- Holds a 3.9 kg mains transformer above the sheet-steel tray of an amplifier.
- Datum: the transformer's upright axis, on the tray's upper face; x across, y along the tray (mm).
- Transformer: 97 high, square flange 112 × 112, 2 thick, underside at z=11.8. Four 5 mm holes at (±48, ±48) take M4×8 screws from above, with washers of 0.5.
- Tray: four 4.5 mm holes at (±48, ±67), for M4 screws from below.
- The tray's walls stand 67 either side of the axis in x.
- The worst load is a transport shock of 10 g in any direction: 383 N.
- Warm, dry air inside the case.
- 20,000 are needed each year.

Screws that enter from above end 5.5 below the transformer's flange, so they need free space over the tray. A hat profile gives it: they stop 6.3 above the tray's floor.

I take 1.21 galvanised steel, bent in a progressive die. The top is 116 wide in x, and between its bends it is flat for 112.4, just enough for the 112 flange. The feet reach out to y=±73.

The legs' middle lines stand at y=±58, 10 outside the transformer's screws and 9 inside the tray's. Under 383 N upward each side takes 191 N, and 191 × 10 / (116 × 1.21² / 6) = 68 MPa, well below yield.

A sideways shock also bends the legs; that has to be tested.

All eight threads are M4 in drawn collars, 2.51 long in place of the bare sheet's 1.21. No loose nuts are needed, and each screw can be turned from its open side.

CAD program (CadQuery, mm):

```python
"""Transformer bracket, drawn in the amplifier's coordinates: the transformer's axis stands at x=-145, y=158,
and the tray's upper face lies at z=21.21."""

import cadquery as cq

T = 1.21
FLOOR = 20                                  # underside of the tray
COLLAR_H = {3: 1.15, 4: 1.3}                # drawn and tapped collars, as high as the hole's metal gives
TRAFO_AT = (-145, 158)
TRAFO_Z = 33
TRAFO_PITCH = 96


def collars(body, z, pitch_y, way, d=3):
    """Four tapped collars around TRAFO_AT, from the seat at z; the screw heads lie toward way."""
    seats = cq.Workplane("XY", origin=(*TRAFO_AT, z)).rarray(TRAFO_PITCH, pitch_y, 2, 2)
    depth = -way * (T + COLLAR_H[d])
    body = body.union(seats.circle((d + T) / 2).extrude(depth))
    return body.cut(seats.circle(d / 2).extrude(depth))


(x, y), low, high = TRAFO_AT, FLOOR + 1.5 * T, TRAFO_Z - T / 2
hat = [
    (-73, low + T / 2),
    (-58 - T / 2, low + T / 2),
    (-58 - T / 2, high + T / 2),
    (58 + T / 2, high + T / 2),
    (58 + T / 2, low + T / 2),
    (73, low + T / 2),
    (73, low - T / 2),
    (58 - T / 2, low - T / 2),
    (58 - T / 2, high - T / 2),
    (-58 + T / 2, high - T / 2),
    (-58 + T / 2, low - T / 2),
    (-73, low - T / 2),
]

# folded strip, with an inside radius of one thickness
bracket = (
    cq.Workplane("YZ", origin=(x - 58, y, 0))
    .polyline(hat)
    .close()
    .extrude(116)
    .edges("|X and (not (>Z or <Z or >Y or <Y))")
    .fillet(T)
    .edges("|X and (>Z or <Z) and (not (>Y or <Y))")
    .fillet(2 * T)
)

bracket = collars(bracket, TRAFO_Z, TRAFO_PITCH, 1, 4)
bracket = collars(bracket, FLOOR + T, 2 * 67, -1, 4)

result = bracket
```
